- Third point of support on which a 300 g toy robot rests and rolls when it is laid on its back.
- Datum: middle of a fixed brass pin, 2.0 mm in diameter.
- The pin crosses a well 13.6 mm wide between its side walls and 16.3 mm long, with its floor 14.5 mm below the pin.
- The floor must be met at least 5 mm out from the pin's axis.
- Load: 1 N at rest, 36 N when a child leans on the robot.
- The robot may be pushed sideways and turned on the spot. Dust and carpet fluff are normal, and nobody will oil it.
- 20,000 a year.

With no oil and a brass pin, acetal is the natural choice: it slides well dry and moulds accurately. The bore is 2.25 mm, loose enough to turn with some dust in it.

The hub is 13 mm long, leaving 0.3 mm to each wall of the well. It stands 0.5 mm proud of the barrel at both ends, so only the small hub faces can rub. At 36 N the bore sees 36 / (2 × 13) = 1.4 MPa.

The barrel is 15 mm in diameter at the middle. It meets the floor 7.5 mm out and clears the ends of the well by about 0.7 mm. It is crowned down to 12.6 mm at its edges, so contact stays near the middle and the robot turns on the spot without scrubbing a wide edge.

Both sides are cored out to a 1.6 mm web. That keeps the sections thin, and the mould simply parts round the crown.

The part in build123d (millimetres):

```python
"""Roller."""

from build123d import *

WELL_W = 13.6
ROLLER_D = 15
ROLLER_W = 12
ROLLER_PIN_D = 2


def section(*points):
    """A closed section in the XZ plane. A point with a third value is reached by an arc of that radius, clockwise if positive."""
    with BuildSketch(Plane.XZ) as sketch:
        with BuildLine():
            for a, b in zip(points, points[1:] + points[:1]):
                RadiusArc(a[:2], b[:2], b[2]) if len(b) == 3 else Line(a[:2], b[:2])
        make_face()
    return sketch.sketch


r, half, hub, bore = ROLLER_D / 2, ROLLER_W / 2, WELL_W / 2 - 0.3, ROLLER_PIN_D / 2 + 0.125
side = [(r - 1.2, half), (r - 2.3, half), (r - 2.4, 0.8), (bore + 1.25, 0.8), (bore + 1.15, hub), (bore + 0.3, hub), (bore, hub - 0.3)]
with BuildPart() as roller:
    revolve(section((*side[0], -15.6), *side[1:], *[(x, -z) for x, z in reversed(side)]), Axis.Z)

result = roller.part
```
